A lift's nut must be able to push its load up but never pull it down. Two posts on the nut's plate do this: the load's crosshead merely rests on them. Heights are from the plate's top face.
- The plate is 10 mm thick, with a 14 mm hole for each post.
- The crosshead's flat underside rests at 60 mm and may rise 30 mm from there.
- A screw with a 10 mm shoulder hangs from the crosshead through the post and slides in it. Its 16 mm head must stop against the plate's underside, not the post.
- A coil spring with a 20.4 mm bore stands round the post and needs guiding.
- Load: up to 650 N down on each post, at the motor's peak.
- No lubrication. The post must stay in the plate when the crosshead lifts off.
- 80 a year.

Since a steel shoulder slides in it without grease, I choose acetal, turned from rod and drilled through. The bore is 10.2 mm, 0.2 mm over the shoulder. Pressing the post into the plate closes the bore there by about 0.09 mm; the 0.11 mm that is left still lets the screw slide.

The outside is 19 mm, which leaves the spring 0.7 mm all round: enough to move freely, too little to lean. At the chamfered top the ring is 18 over 10.2 mm, so 650 N gives 3.8 MPa. On the plate, the shoulder around the 14 mm hole sees 5 MPa. Both are low for acetal.

Below the shoulder a 14.08 mm spigot presses into the plate and keeps the post there when the crosshead leaves. It is only 9.5 mm long in a 10 mm plate. The screw's 16 mm head therefore lands on the aluminium round the hole and can't push the post out.

CAD program (CadQuery, mm):

```python
"""Nut post."""

import cadquery as cq

POST_H = 60
POST_SEAT = 14
NUT_PLATE_T = 10
GUIDE_D = 10


def turned(points):
    """Revolves a profile of (diameter, height) corners about Z."""
    return (
        cq.Workplane("XZ")
        .polyline([(d / 2, z) for d, z in points])
        .close()
        .revolve(360, (0, 0, 0), (0, 1, 0))
    )


bore, seat, low = GUIDE_D + 0.2, POST_SEAT + 0.08, 0.5 - NUT_PLATE_T
result = turned([(bore, low), (seat - 1, low), (seat, low + 1), (seat, 0), (19, 0), (19, POST_H - 1), (18, POST_H), (bore, POST_H)])
```
